- One of the two axles of a universal joint. Datum: the middle of its length.
- It turns in two aluminium fork arms with 5 mm bores. They are 13.1 mm apart inside and 20 mm over their outer faces.
- Between them it carries a 13 mm wide block, also with a 5 mm bore.
- A 3 mm dowel is driven through block and pin at the datum, at right angles, and keeps the pin from wandering. The fitter can't see into the block, so the pin must be easy to line up from its end.
- Nothing may stand out of the fork.
- Load 110 N across the middle; it rocks through 50 degrees, dry.
- 24 a year.

The fork is aluminium and runs without oil, so I choose phosphor bronze for the pin, turned from bar. At 4.95 mm it has 0.05 mm of play in the bores. It is 19.6 mm long, 0.4 mm less than the fork's width: the block can shift 0.05 mm between the arms and the pin another 0.05 mm on its dowel, which would let an end of a 20 mm pin stand out by 0.1 mm. At 19.6 mm both ends stay at least 0.1 mm inside.

The cross hole is 3.1 mm, loose on the dowel, because the block does the gripping. One mouth is countersunk by 0.5 mm to lead the dowel in. A screwdriver slot in one end, 1.5 mm wide and 1 mm deep, runs in line with that hole: the fitter sees which way the hole lies and turns it to meet the dowel.

The hole is the weakest section. With the load spread over the block, the bending there is about 270 N mm on 7 mm³, or 40 MPa, which is low for this bronze.

CAD program (build123d, mm):

```python
"""Cross pin."""

from functools import cache
from build123d import *

EDGE_BREAK = 0.5
FORK_W = 20
CROSS_PIN_D = 5
CROSS_PIN_PLAY = 0.05
CROSS_PIN_L = FORK_W - 0.4  # keeps both ends inside the fork when block and pin shift
DOWEL_HOLE = 3.1
CROSS_PIN_SLOT = (1.5, 1)  # in line with its cross hole: a screwdriver turns that to meet the dowel
DOWN = (Align.CENTER, Align.CENTER, Align.MAX)


@cache
def make_cross_pin():
    with BuildPart() as pin:
        Cylinder((CROSS_PIN_D - CROSS_PIN_PLAY) / 2, CROSS_PIN_L)
        chamfer(pin.edges().filter_by(GeomType.CIRCLE), EDGE_BREAK)
        with Locations(Plane.YZ.offset((CROSS_PIN_D - CROSS_PIN_PLAY) / 2)):  # the dowel passes through and locks it
            CounterSinkHole(DOWEL_HOLE / 2, DOWEL_HOLE / 2 + EDGE_BREAK, counter_sink_angle=90)
        with Locations((0, 0, CROSS_PIN_L / 2)):
            Box(2 * CROSS_PIN_D, *CROSS_PIN_SLOT, align=DOWN, mode=Mode.SUBTRACT)
    return pin.part


result = make_cross_pin()
```
